Two radios inside an unmanned aircraft's fuselage give off up to 13 W, and outside air has to pass over them. The flat, painted ASA side has two round 22 mm holes, 135 mm apart lengthwise: air enters by the front one and leaves by the rear one. Design one cover that suits either hole, depending on which way round it is fitted, and that drives or draws the air using the aircraft's own speed. It sits outside in sun and rain, at 33 m/s in cruise and up to 51 m/s. The year's need is 24.

One hood does both jobs. With its mouth forward it catches air; turned round, it lets air out into its own wake.

The mouth is 22 mm wide, the same as the hole, and 14 mm high, which gives 308 mm². The base plate's front strip stands 1.7 mm off the skin ahead of it, so 271 mm² of that faces the stream. Behind the middle of the hole the roof slopes down at about 30°, so it turns the air into the fuselage and leaves no blunt back. It catches rain too: at 33 m/s, heavy rain of 1.2 g/m³ brings about 40 g of water an hour into the front hood, and a plain hood would pass it all into the fuselage. The drops are too heavy to turn with the air, so about nine tenths of them strike the sloping roof, and the water on it is driven aft to its foot. A sill 1 mm behind the hole, 1.5 mm thick and reaching 3 mm off the skin, keeps that water from running back into the hole. A 3 × 2 mm drain in each side lets it out, whichever way round the hood is fitted; the two open 12 mm², 4% of the 271 mm² that catches air. The lowest tenth, about 4 g an hour, strikes the front of the sill instead and can run into the hole. Splash still goes in with the air, and how much is not known. The electronics behind that hole must therefore be made splash-proof before the aircraft flies in rain, and their designer is asked to do so for the whole 40 g an hour.

At 24 a year a mould is not worth making, and the hollow shape suits sintered nylon, PA12, with no supports to remove. Walls are 1.5 mm, except the sloping roof, which grows from 1.3 mm at its top to 2.2 mm at its foot, and the hood stands 15.5 mm off the skin.

A 56 × 36 mm base plate, 1.5 mm thick with 8 mm corners, gives the adhesive a 7 mm land along each side. The foot of the sill is glued down too, so that no water creeps under it. The plate is open under the hood, so it does not cover the hole; a 4 mm strip of it remains ahead of the mouth. The scoop is filled and painted, with both drains kept open.

The model, in CadQuery:

```python
"""Air scoop."""

import cadquery as cq

SHELL_BOND = 0.17
SCOOP_D = 22


def make_air_scoop():
    """On the side, with its mouth toward -x."""
    r = SCOOP_D / 2

    def hood(grow):
        return (
            cq.Workplane("XZ")
            .polyline([
                (grow - 2 * r - 2, grow - 1),
                (2 * r + 3 * grow, grow - 1),
                (2 * r + 3 * grow, 1),
                (0, 14 + grow),
                (grow - 2 * r - 2, 14 + grow),
            ])
            .close()
            .extrude(r + grow, both=True)
        )

    part = (
        cq.Workplane("XY", origin=(0, 0, SHELL_BOND))
        .rect(4 * r + 12, 2 * r + 14)
        .extrude(1.5)
        .edges("|Z")
        .fillet(8)
        .union(hood(1.5))
        .cut(hood(0))
    )

    # a sill behind the hole holds back the rain that runs down the roof
    sill = (
        cq.Workplane("XZ")
        .polyline([(r + 1, SHELL_BOND), (r + 2.5, SHELL_BOND), (r + 2.5, 3), (r + 1, 3)])
        .close()
        .extrude(r + 0.5, both=True)
    )

    # a drain in each side, just above the base plate
    drain = (
        cq.Workplane("XZ")
        .polyline([
            (r + 3, SHELL_BOND + 1.5),
            (r + 6, SHELL_BOND + 1.5),
            (r + 6, SHELL_BOND + 3.5),
            (r + 3, SHELL_BOND + 3.5),
        ])
        .close()
        .extrude(r + 2, both=True)
    )
    return part.union(sill).cut(drain)


result = make_air_scoop()
```
